- Closes the rear of a robot's joint drive and holds its circuit board down.
- Datum: the drive's axis and the rear end of its housing, 40 across.
- The board, 35 across, lies with its upper side 2.4 inside that end. Parts on it reach up to 0.2 below the end.
- Three M2 threads lie under the board on a radius of 14.6, at 60, 180 and 300 degrees from the drive's socket. The board has holes for the screws.
- In the robot's hip two drives lie tail to tail, with their housings 3 apart, and a tube of 40 bore is pushed over both ends.
- Indoors, no load beyond handling.
- 480 a year.

Two drives share a 3 mm gap in the hip, so each cover has less than 1.5 mm. I make the disc 1 mm thick, which leaves 1 mm between the two. In that thickness aluminium stays stiff where a print would bow.

A countersunk M2 head is about 1.2 mm deep and would not fit in the disc alone. Three bosses, 5 mm across and 2.4 mm high, give it the depth. They also reach down to the board, so the same three screws clamp the board and hold the cover.

The disc is 39.7 mm across, so the tube slides over it without catching.

Bosses and rim are milled from the block in one set-up. The part is then turned over, faced to thickness and countersunk. With 480 a year, two short set-ups are fine and no tool is needed.

The part in FreeCAD (millimetres):

```python
"""Module cover. z = 0 is the drive's output face, so the rear end of the housing is at z = -35; +z points into the drive, and the socket looks along +x."""

import math
import FreeCAD as App
import Part
from FreeCAD import Vector

CLEARANCE = {2: 2.4, 2.5: 2.9, 3: 3.4, 4: 4.5}
SUNK_HEAD = 2.24  # ISO 10642 head, in diameters
CASE_D = 40
CASE_END = -35
MODULE_END = -36
DRIVER_Z = -31.6
DRIVER_T = 1
COVER_R, COVER_ANGLES, COVER_BOSS_D = 14.6, (60, 180, 300), 5


def polar(r, angle, z):
    return Vector(r * math.cos(math.radians(angle)), r * math.sin(math.radians(angle)), z)


def sunk_hole(size, at, depth):
    r = CLEARANCE[size] / 2
    head = SUNK_HEAD * size / 2
    sink = Part.makeCone(head + 0.5, r, head - r + 0.5, at - Vector(0, 0, 0.5))
    shank = Part.makeCylinder(r, depth - (head - r), at + Vector(0, 0, head - r))
    return sink.fuse(shank)


DRIVER_BACK = DRIVER_Z - DRIVER_T

cover = Part.makeCylinder((CASE_D - 0.3) / 2, CASE_END - MODULE_END, Vector(0, 0, MODULE_END))
bosses = [Part.makeCylinder(COVER_BOSS_D / 2, DRIVER_BACK - CASE_END, polar(COVER_R, a, CASE_END)) for a in COVER_ANGLES]
cover = cover.multiFuse(bosses).removeSplitter()
for a in COVER_ANGLES:
    cover = cover.cut(sunk_hole(2, polar(COVER_R, a, MODULE_END), DRIVER_BACK - MODULE_END))

result = cover.removeSplitter()
Part.show(result)
```
